A toothed belt turns a service robot's column from a motor behind it, on top of the deck. Hands and sleeves must stay out of the gaps where it runs onto its pulleys; on the big one these begin 28 back. Measure back from the column's axis and up from the deck.

- The big pulley's collar, 165 across, turns with the column; its top is 39 up. The column above it is at most 113 across.
- The motor's clutch stands 189 back, up to 40 high; its plate is 66 to each side and ends 211 back.
- A fixed plate under the pulley is 88 to each side, 20 high, and ends 88 back. Its sides have M4 threads at 45 and 72 back, 11 up.
- A sensor amplifier of 32 x 60 mm sits on top, 52 to the right: M3 screws from below at 128 and 172 back, leads entering at 138.
- The deck must be free from 275 back.
- It must come off with the column standing. Five a year.

With the column standing, the cover can only leave backward. So it is a hood with a top, two sides and a rear wall, open in front, where the belt only lies on its pulley, and a round bite in its front edge passes the column. The bite has a radius of 84, which in plan leaves 1.5 mm round the turning collar; at the edge it is 157 wide, and the 113 mm column goes through.

I cut it from 1.5 mm 5052 sheet by laser, fold it and powder coat it black. The top's underside is 41 mm above the deck, 1 mm over the clutch. The sides go round the fixed plate and are screwed to it, two M4 a side, so the deck needs no holes for the cover. They stand 0.5 mm from it each, with 177 mm between them: the powder takes up to 0.1 mm and a fold can be 0.3 mm out, so a gap of 0.1 mm would be 0.3 mm short. The screws draw them in. All walls end 0.5 mm above the deck.

The rear wall stands 250 back, clear of the motor's plate and short of the free deck. Two 3.4 mm holes hold the amplifier, and an 8 mm hole passes its leads.

CAD program (OpenSCAD, mm):

```openscad
/*
Belt cover, upside down as it is folded.

The origin is on the column's axis, in the top's outer face, 42.5 above the deck; z runs down, y back and x to the robot's right.
DECK_Z and AMPLIFIER_AT are places on the robot: up from the ground, and with x to its left.
*/

$fn = 96;

EPS = 0.01;
SIDES = [1, -1];
CLEAR_3 = 3.4;
CLEAR_4 = 4.5;
DECK_Z = 690;
SKIN = 1.5;
SKIN_BEND = 2;
TABLE_HALF = 88;
TABLE_FLOOR = 7;
RING_T = 15;
PULLEY_FACE = 13;
PULLEY_Z = DECK_Z + TABLE_FLOOR + RING_T + 1;
COLLAR_D = 165;
CLUTCH_FLANGE_T = 2.2;
CLUTCH_PULLEY = 15;
CLUTCH_LINING_T = 0.8;
BELT_Z = PULLEY_Z + PULLEY_FACE / 2;
COVER_FROM = 30;
COVER_BACK = 250;
COVER_SCREWS = [45, 72];
COVER_SCREW_Z = 11;
AMPLIFIER_AT = [-52, 150];
AMPLIFIER_LEAD = 138;

CLUTCH_FACE = CLUTCH_PULLEY / 2 + CLUTCH_LINING_T;
CLUTCH_FROM = -CLUTCH_FACE - CLUTCH_FLANGE_T;
COVER_TOP = BELT_Z - CLUTCH_FROM + 1 + SKIN;  // it clears the clutch
COVER_HALF = TABLE_HALF + SKIN + 0.5;  // 0.5 a side for powder and folding error; the screws draw it in
COVER_HEIGHT = COVER_TOP - DECK_Z;
FLANGE_HEIGHT = COVER_HEIGHT - 0.5;

GAP = 2;  // keeps each flange short of a corner
BASE_HALF = COVER_HALF - SKIN - SKIN_BEND;
BASE_BACK = COVER_BACK - SKIN - SKIN_BEND;
EAST = [[BASE_HALF, COVER_FROM], [BASE_HALF, BASE_BACK - GAP]];
NORTH = [[BASE_HALF - GAP, BASE_BACK], [-BASE_HALF + GAP, BASE_BACK]];
WEST = [[-BASE_HALF, BASE_BACK - GAP], [-BASE_HALF, COVER_FROM]];


module cut_round(points, d, z0 = -1, z1 = 30) {
    for (p = points)
        translate([p.x, p.y, z0])
            cylinder(d = d, h = z1 - z0);
}

// A flange that rises from the edge start-end of a sheet on z = 0; the sheet lies left of that edge.
module fold(start, end, height, t = SKIN, radius = SKIN_BEND) {
    along = end - start;
    outer = radius + t;
    steps = $fn / 4;
    translate([end.x, end.y, 0])
        rotate([90, 0, atan2(along.y, along.x) - 90])
            linear_extrude(norm(along))
                polygon(concat(
                    [[-EPS, t], [-EPS, 0]],
                    [for (i = [0 : steps]) let (a = 90 * i / steps)
                        [outer * sin(a), outer - outer * cos(a)]],
                    [[outer, height], [radius, height]],
                    [for (i = [steps : -1 : 0]) let (a = 90 * i / steps)
                        [radius * sin(a), outer - radius * cos(a)]]
                ));
}

module folded() {
    linear_extrude(SKIN)
        polygon(concat(EAST, NORTH, WEST));
    for (edge = [EAST, NORTH, WEST])
        fold(edge[0], edge[1], FLANGE_HEIGHT);
}

module cover_holes() {
    for (s = SIDES, y = COVER_SCREWS)
        translate([s * (COVER_HALF + 1), y, COVER_HEIGHT - COVER_SCREW_Z])
            rotate([0, -s * 90, 0])
                cylinder(d = CLEAR_4, h = SKIN + 1.5);
}

difference() {
    folded();
    cut_round([[0, 0]], COLLAR_D + 3, -1, SKIN + 1, $fn = 360);
    cut_round([for (s = SIDES) [-AMPLIFIER_AT.x, AMPLIFIER_AT.y + s * 22]], CLEAR_3);
    cut_round([[-AMPLIFIER_AT.x, AMPLIFIER_LEAD]], 8);
    cover_holes();
}
```
